Workshop floors are seldom flat, so the base plate of a driven welding roller stand is to rest on four separate feet, one under each corner. The base is 7.94 mm thick mild steel and has a 10 mm hole for a floor anchor 25 mm in from both edges of each corner; the foot must let that anchor pass, and must not stick out beyond the base. The work's 4.9 kN acts 183 mm from one row of anchors and 82 mm from the other, which puts up to 1.7 kN on a foot, and 4,000 feet are needed a year.

Each foot spreads 1.7 kN on the floor and lets an anchor through. A plain square does both: 50 × 50 mm with a 10 mm hole in its middle. The hole is then 25 mm from every edge, as in the base, so the foot lies flush with the corner and fits whichever way it is turned.

Less the hole, it bears on 2,500 − 79 = 2,421 mm², and the floor sees 1,700 / 2,421 = 0.7 MPa, which is little for concrete.

I cut it by laser from the same 7.94 mm S235 as the base. It can be cut from the same sheet, and it welds to the base along its two inner edges, where the base overhangs. The anchor clamps base and foot together against the floor, so those welds carry little. The corners have a radius of 1 mm. It is powder coated together with the frame.

CAD program (FreeCAD, mm):

```python
"""Square pad."""

import FreeCAD as App
import Part
from FreeCAD import Vector

BASE_T = 7.94
PLATE_R = 1  # corners of cut plates
PAD_L = 50
ANCHOR_D = 10

pad = Part.makeBox(PAD_L, PAD_L, BASE_T, Vector(-PAD_L / 2, -PAD_L / 2, 0))
corners = [
    e
    for e in pad.Edges
    if abs(e.BoundBox.ZLength - BASE_T) < 0.01
]
pad = pad.makeFillet(PLATE_R, corners)
pad = pad.cut(Part.makeCylinder(ANCHOR_D / 2, BASE_T + 2, Vector(0, 0, -1)))

result = pad
Part.show(result)
```
